An air cylinder hangs under a deck and lifts a yoke above it. Something must fill the distance between the piston rod's end and the yoke.

1. The piston rod is 12 mm across, with an M8 thread in its end. One M8 screw comes down through the yoke and holds everything together.
2. The distance to fill is 11 mm. Three yokes work side by side and must stand level.
3. With the piston down, the lower 5 mm sinks into a 20 mm hole in the deck and must not touch it.
4. The cylinder pushes with 480 N.
5. Coolant and grit lie on the deck.

Order quantity: 240 a year.

The job is a plain sleeve, 11 mm long, clamped between rod and yoke by the screw through its 9 mm bore. The outside is 16 mm. That overlaps the 12 mm rod end all round and leaves 2 mm of air in the deck's 20 mm hole.

The smallest bearing face is the ring between the 9 mm bore and the 12 mm rod, 49 mm2. The cylinder's 480 N makes 10 MPa on it. The screw counts for more: tightened to 8 kN it makes 162 MPa, which mild steel still bears. Zinc protects it from the coolant.

It is drilled and parted off on a lathe and then faced to length. The length is the dimension that matters: three sleeves of equal length keep the yokes level.

CAD program (CadQuery, mm):

```python
"""Rod spacer."""

import cadquery as cq

CLEAR = {3: 3.2, 5: 5.5, 6: 6.6, 8: 9, 10: 11, 12: 13.5}  # clearance holes
DECK_T, DECK_TOP = 12, 845
RAISED = 5
CYLINDER_NOSE = 7
YOKE_Z = 856
ROD_SPACER_D = 16
ROD_SPACER_L = YOKE_Z - (DECK_TOP - DECK_T + CYLINDER_NOSE + RAISED)

bore = CLEAR[8]
d = ROD_SPACER_D
length = ROD_SPACER_L

result = cq.Workplane("XY").circle(d / 2).circle(bore / 2).extrude(length)
```
